This part carries ultrasound from a transducer to the underside of cloth, where it melts the glue of a rhinestone pressed down from above. 60 a year.

- Drive: 28 kHz, 200 W, from a 30 mm face with an M10 stud standing out 11 mm.
- The working face lies level with the table top, in a 15 mm hole through a 3 mm plate. Below that plate the way through the table is 34 mm wide, down to 25 mm under the top.
- It must resonate at the drive's frequency and raise the amplitude at least five times.
- A nozzle presses on the working face with up to 56 N, 100 times a minute.
- It is tightened and changed with hand tools from below the table.

A bar resonates when it is half a wave long. Sound runs through steel at about 5170 m/s, so at 28 kHz that is 5170 / (2 x 28,000) = 92 mm.

A step near mid-length raises the amplitude by the ratio of the areas. From 30 mm, matching the transducer, to a 12 mm tip gives (30/12)² = 6.25. The tip has 1.5 mm all round in its 15 mm hole. Stress is highest at the step, so an 8 mm radius leads into it.

It is turned from 42CrMo4 and hardened to 45 HRC, because the tip is struck all day. The M10 thread is 15 mm deep for the 11 mm stud. Two 5 mm holes, 17 mm above the base, take a pin spanner below the table. The true frequency is still to be measured with the generator.

92 mm is right for a sharp step, but the 8 mm radius stiffens the thin half: at that length a plane-wave sum that includes it gives about 29.5 kHz, 5% over the drive, and a horn that is too short can't be tuned by shortening. So the thin half is 3.5 mm longer than the thick one, which makes 95.5 mm overall, and the same sum gives about 27.6 kHz. That is low enough even if sound runs 1% faster in the steel at hand. The tip is then ground back, a little at a time, until the horn resonates at 28 kHz; by the sum that takes 0.8 mm. The slots in the transducer's bracket take up the difference, so that the working face stays level with the table.

CAD program (CadQuery, mm):

```python
"""Horn."""

import cadquery as cq

SIDES = (-1, 1)
PITCH = {3: 0.5, 4: 0.7, 5: 0.8, 6: 1.0, 8: 1.25, 10: 1.5, 16: 2.0}
HALF_WAVE = 92
HORN_SPARE = 3.5  # makes up for the radius at the step, which stiffens the thin half; the tip is ground back to 28 kHz
HORN_L = HALF_WAVE + HORN_SPARE
HORN_TIP = 12
HORN_D = 30
HORN_SPANNER = (5, 4, -78.5)  # holes for a pin spanner: size, depth, height
STEP_Z = HALF_WAVE / 2 - HORN_L
STEP_R = 8


def tapped(m, plane, depth):
    """Blind threads; the core hole goes three pitches deeper."""
    core = round(m - PITCH[m], 1)
    return (
        plane.circle(m / 2).extrude(depth)
        .union(plane.circle(core / 2).extrude(depth + 3 * PITCH[m]))
    )


result = (
    cq.Workplane("XZ")
    .moveTo(0, -HORN_L)
    .lineTo(HORN_D / 2 - 0.5, -HORN_L)
    .lineTo(HORN_D / 2, 0.5 - HORN_L)
    .lineTo(HORN_D / 2, STEP_Z)
    .lineTo(HORN_TIP / 2 + STEP_R, STEP_Z)
    .tangentArcPoint((HORN_TIP / 2, STEP_Z + STEP_R), relative=False)
    .lineTo(HORN_TIP / 2, -0.5)
    .lineTo(HORN_TIP / 2 - 0.5, 0)
    .lineTo(0, 0)
    .close()
    .revolve(360, (0, 0), (0, 1))
    .cut(tapped(10, cq.Workplane("XY", origin=(0, 0, -HORN_L)), 15))
)

d, deep, z = HORN_SPANNER
for s in SIDES:
    result = result.cut(
        cq.Workplane("YZ", origin=(s * HORN_D / 2, 0, z)).circle(d / 2).extrude(-s * deep)
    )
```
